A magnetically driven pump has a thin pot between its magnets, and the pot's flange must be pressed evenly onto an O-ring. Design what presses it; 400 a year.

Datum is the flange's motor-side face, on the pump's axis. The flange is stainless 316, 80 mm in diameter and 1 mm thick. The pot is 51 mm in diameter outside and runs into the flange with a 2 mm radius. Six M4 x 12 cap screws on a 70 mm circle go into threads 10 mm deep behind the flange.

Oil at 3 bar pushes the flange off over a 60 mm circle, with about 850 N. The surrounding bore is 86 mm, and a rotating cup begins 17 mm toward the motor. The space is dry, sealed air, from −25 to 200 °C.

Screw heads alone would dish a 1 mm flange between the screws, so a stiff ring has to spread their force. The 850 N come to about 140 N per screw, on top of the O-ring's squeeze.

I cut the ring by laser from 4 mm stainless 304; it never touches oil, and it expands much like the stainless around it. It matches the flange at 80 mm outside, 3 mm clear of the bore around it. The inside is 56 mm, because the pot's radius ends at 55 mm and the ring must not ride on it.

With 4 mm of ring and 1 mm of flange, an M4 x 12 screw still enters its thread by 7 mm. Ring and screw heads stand 8 mm high, 9 mm short of the rotating cup.

The six 4.5 mm holes leave only 2.75 mm to the rim, so they are drilled after the laser has cut the outline.

CAD program (FreeCAD, mm):

```python
"""Shell ring."""

import math

import FreeCAD as App
import Part
from FreeCAD import Vector


def bolt_circle(d, count, start=0):
    turns = [math.radians(start + 360 * k / count) for k in range(count)]
    return [(d / 2 * math.cos(a), d / 2 * math.sin(a)) for a in turns]


CLEAR = {3: 3.4, 4: 4.5, 5: 5.5, 6: 6.6, 8: 9}  # clearance holes, ISO 273 medium
CAN_D = 51
CAN_FLANGE_D = 80
CAN_RING_T = 4
CAN_SCREWS = bolt_circle(70, 6)


def holes(d, spots, t):
    """Through holes along z."""
    return [Part.makeCylinder(d / 2, t + 2, Vector(x, y, -1)) for x, y in spots]


d = CAN_FLANGE_D
bore = CAN_D + 5
t = CAN_RING_T
hole = CLEAR[4]
spots = CAN_SCREWS

disc = Part.makeCylinder(d / 2, t)
disc = disc.cut(Part.makeCylinder(bore / 2, t + 2, Vector(0, 0, -1)))
disc = disc.cut(holes(hole, spots, t))

result = disc
Part.show(result)
```
